If the drives fail, something solid must stop the forearm of our palletizing robot before it strikes its own gripper. Please design the dog that does it.

It stands on the flat side of the forearm, a tube of S355, 180 mm deep, with a 6 mm wall and corners rounded to 12 mm. Seen from the pivot, it stands 32 degrees above the tube's middle line. It swings about the wrist's pivot between two polyurethane pads on a level plate beside the forearm. Each pad is 50 mm long, centred 113 mm from the pivot, and 40 mm wide, from 16 to 56 mm above the tube's side. The dog meets one pad with either flank, square on. The pads' seats will be placed to suit its width.

A fully squeezed pad pushes back with 3,800 N m about the pivot. The plate's rim turns at a radius of 84 mm, and the dog must clear it. One per robot, 150 a year.

The pad's push is 3,800 / 0.113 = 34 kN, and it acts 36 above the tube's side. So the foot sees about 1,210 N m.

A plain block is enough: flat bar of S355, sawn to length, bevelled at one corner of its foot and welded on. It is 50 long, like the pads, so the whole pad works and no edge digs in. Centred at 113 it begins 88 from the pivot, 4 clear of the rim. It stands 56 high, level with the pads' outer edge.

The width of 30 follows from bending. The section modulus is 50 x 30² / 6 = 7,500 mm³, which gives 161 MPa. S355 leaves a factor of two on yield. Both flanks are the bar's own rolled faces, which are flat enough for rubber, so nothing is milled.

The weld is a fillet of leg 6 all round. Its throat of 4.2 gives 4.2 x (50 x 30 + 30² / 3) = 7,560 mm³, so 160 MPa from bending and 168 with the shear, against some 240 allowed.

The tube's wall is weaker than block or weld. It yields locally under a full push. By yield lines, reckoned for a foot in the middle of the side, it gives way at 355 x 6² x (50 x 1.17 / 1.67 + √(2 x 180 x 30 x 1.4)) = 2.0 million N mm, or 2,000 N m. That is 1.7 times the load. So after any hard strike the wall must be checked for dents and the weld for cracks.

One corner of the foot overhangs the tube's rounding. It lies 138 x sin 32° + 15 x cos 32° = 86 from the middle line, and the flat ends at 78, so a gap of up to 3 would open under a square corner. Beside it only 4 of the rounding are left, too little to seat a fillet of leg 6, let alone a larger one that makes up for the gap. So the corner is ground off beneath at 45 degrees, from the end of the flat to a height of 8. The weld fills this groove from its root, and the fillet goes on top. At the corner the weld is then some 8 thick, against the throat of 4.2 reckoned above. It ends 14 above the tube's side, and the pads begin at 16.

CAD program (build123d, mm):

```python
"""Wrist dog. It is welded on the forearm's far face, and swings round the wrist plate's rim from one pad to the other.
The origin is the middle of its foot, on the tube's side and 113 from the wrist's pivot; x points away from the pivot, and y up across the tube."""

from collections import namedtuple
from build123d import *

PLATE = 20
Pad = namedtuple("Pad", "long wide high screw pitch seat")
WRIST_PAD = Pad(50, 40, 25, 5, 28, 6)  # within 4.5 degrees it takes 140 J and pushes back with 3,800 N m, which the links that hold the plate level bear
WRIST_DOG = 30
WRIST_PAD_AT, WRIST_DOG_ASIDE = 113, 32  # from the wrist's pivot, and in degrees above the forearm's middle
FORE_DEEP, FORE_EDGE = 180, 12
FORE_FLAT = FORE_DEEP / 2 - FORE_EDGE  # from the tube's middle line to where its rounding begins
FORE_WIDE = 100
LINKAGE_Y = -76
FORK = -2 * LINKAGE_Y
FORK_OUT = FORK / 2 + PLATE
ON_FLOOR = (Align.CENTER, Align.CENTER, Align.MIN)
WRIST_DOG_HIGH = FORK_OUT + (WRIST_PAD.wide - PLATE - FORE_WIDE) / 2

with BuildPart() as dog:
    Box(WRIST_PAD.long, WRIST_DOG, WRIST_DOG_HIGH, align=ON_FLOOR)
    # Where the foot overhangs the tube's rounding, it is bevelled at 45 degrees for the weld
    with Locations(Pos(-WRIST_PAD_AT, 0, 0) * Rot(0, 0, 90 - WRIST_DOG_ASIDE) * Pos(FORE_FLAT, 0, 0) * Rot(0, 135, 0)):
        Box(WRIST_DOG, 3 * WRIST_PAD_AT, WRIST_DOG, align=ON_FLOOR, mode=Mode.SUBTRACT)

result = dog.part
```
